Eight lines, seven cables and an air hose, leave a box beam through a 90 mm hand hole in its side. They are 7 to 9 mm thick and lie in two rows of four, 12 mm apart. Your part closes the hole and holds the grommet that seals the lines.

The grommet is a bought split type. It snaps into a 60 mm hole in a wall 8 mm thick, the same as elsewhere on the machine. The beam's side is 160 mm high with 12 mm corner radii. Centred on the hand hole, it has four M6 threads, 140 mm apart along the beam and 100 mm across. A soft gasket lies between, held at 4 mm by sleeves on the screws.

Dust must stay out, and a fitter has to get a hand in when lines are drawn. One a machine, 40 a year.

The grommet settles the thickness: its groove grips 8 mm, so the plate is 8 mm S355. That is far stiffer than the soft gasket needs, but it lets the machine use one type of grommet throughout.

The loom is 3 x 12 + 9 = 45 mm wide and passes the 60 mm hole. The lines can't be unplugged easily, so the plate slides back along them and uncovers the whole 90 mm opening for a hand.

The outline is 170 x 124 mm with 8 mm corners. The beam's side is flat over 160 - 2 x 12 = 136 mm, so the gasket seals on flat metal everywhere. The 6.6 mm screw holes have their centres 15 mm from the ends and 12 mm from the long edges, which leaves foam outside the screws as well. The plate is laser-cut and powder coated, with no machining.

The part in CadQuery (millimetres):

```python
"""Gland plate."""

import cadquery as cq

PORT = 60
GLAND_LENGTH, GLAND_WIDTH, GLAND_THICK = 170, 124, 8
GLAND_BOLTS = (140, 100)
CLEAR = {4: 4.5, 5: 5.5, 6: 6.6, 8: 9, 10: 11, 12: 13.5, 16: 17.5}


def make_gland_plate():
    """Closes the hand hole in the beam's side, and carries the lines' grommet."""
    return (
        cq.Workplane("XY")
        .box(GLAND_LENGTH, GLAND_WIDTH, GLAND_THICK, centered=(True, True, False))
        .edges("|Z")
        .fillet(8)
        .cut(cq.Workplane("XY").circle(PORT / 2).extrude(GLAND_THICK))
        .cut(
            cq.Workplane("XY")
            .rarray(*GLAND_BOLTS, 2, 2)
            .circle(CLEAR[6] / 2)
            .extrude(GLAND_THICK)
        )
    )


result = make_gland_plate()
```
